- Holds the shock absorber that ends the downward stroke of a small air-driven lift.
- Datum: on the face of the plate that carries the lift, on the rail's centre line, at the height where the absorber's tip must stand. X sideways, Y out of the plate, Z up.
- Absorber: M8 x 1, 43 long, upright at X 41, Y 19. It is threaded from 5 to 38 below its tip and needs a lock nut 4 high underneath.
- The rail's guide block fills X -13.5 to 13.5.
- The moving plate passes in front: X -30 to 30, Y 13 to 25. An ear on its top 10 mm reaches to X 49 and lands on the absorber's tip.
- The narrowest carrying plate ends at X 30, and 45 below the datum.
- The lift arrives at 200 mm/s, pushed by up to 115 N.
- Needed: 36 a year.

The only free seat is the strip between guide block and plate edge, X 13.5 to 30, and the moving plate sweeps over it. I therefore make an L: a flat leg under the moving plate and a boss beside it.

The leg is 10 thick, which leaves 3 mm to the plate in front, and its two M4 heads are sunk. The boss starts at X 32, 2 mm clear of the plate's edge, and is 18 wide round the M8 x 1 thread. The inner corner has a 4.5 mm radius for the cutter, which still clears the passing edge by 1.6 mm.

The part is 22 high and starts 8 below the tip. So all 22 mm of thread engage, and the lock nut still finds thread below. At 115 N the absorber, 19 mm off the seat, tips the part with 2.2 N m, roughly 120 N on the upper screw. Milled 6061 is ample.

CAD program (CadQuery, mm):

```python
"""Lift stop. The origin lies 30 above the brief's datum: the absorber's tip stands at Z -30."""

import cadquery as cq

CLEARANCE = {3: 3.4, 4: 4.5, 5: 5.5, 6: 6.6, 8: 9, 10: 11, 12: 13.5}
COUNTERBORE = {3: 6.5, 4: 8, 5: 10, 6: 11, 8: 15, 10: 18, 12: 20}
HEAD_SINK = 0.5
PLATE_T = 12
GUIDE_H = 13
LIFT_STOP_X = 41
LIFT_STOP_Z = (-60, -38)
LIFT_STOP_LEG = (16, 10)
LIFT_STOP_SCREWS = [(-5, 0), (5, 0)]
STOP_BOSS = 9
MOUNT_OFFSET = PLATE_T + GUIDE_H

LIFT_STOP_AT = (LIFT_STOP_X, MOUNT_OFFSET - PLATE_T / 2, LIFT_STOP_Z[0])

(x, y, low), (start, t) = LIFT_STOP_AT, LIFT_STOP_LEG
high = LIFT_STOP_Z[1]
middle = sum(LIFT_STOP_Z) / 2

part = (
    cq.Workplane("XY", origin=(0, 0, low))
    .polyline([
        (start, 0),
        (x + STOP_BOSS, 0),
        (x + STOP_BOSS, y + STOP_BOSS),
        (x - STOP_BOSS, y + STOP_BOSS),
        (x - STOP_BOSS, t),
        (start, t),
    ])
    .close()
    .extrude(high - low)
    .edges(cq.selectors.NearestToPointSelector((x - STOP_BOSS, t, middle)))
    .fillet(4.5)
)

# M8 x 1 thread, right through
part = part.copyWorkplane(cq.Workplane("XY", origin=(x, y, high))).hole(8)

# M4 screws, heads sunk into the leg
result = (
    part.copyWorkplane(cq.Workplane("ZX", origin=(23, t, middle)))
    .pushPoints(LIFT_STOP_SCREWS)
    .cboreHole(CLEARANCE[4], COUNTERBORE[4], 4 + HEAD_SINK)
)
```
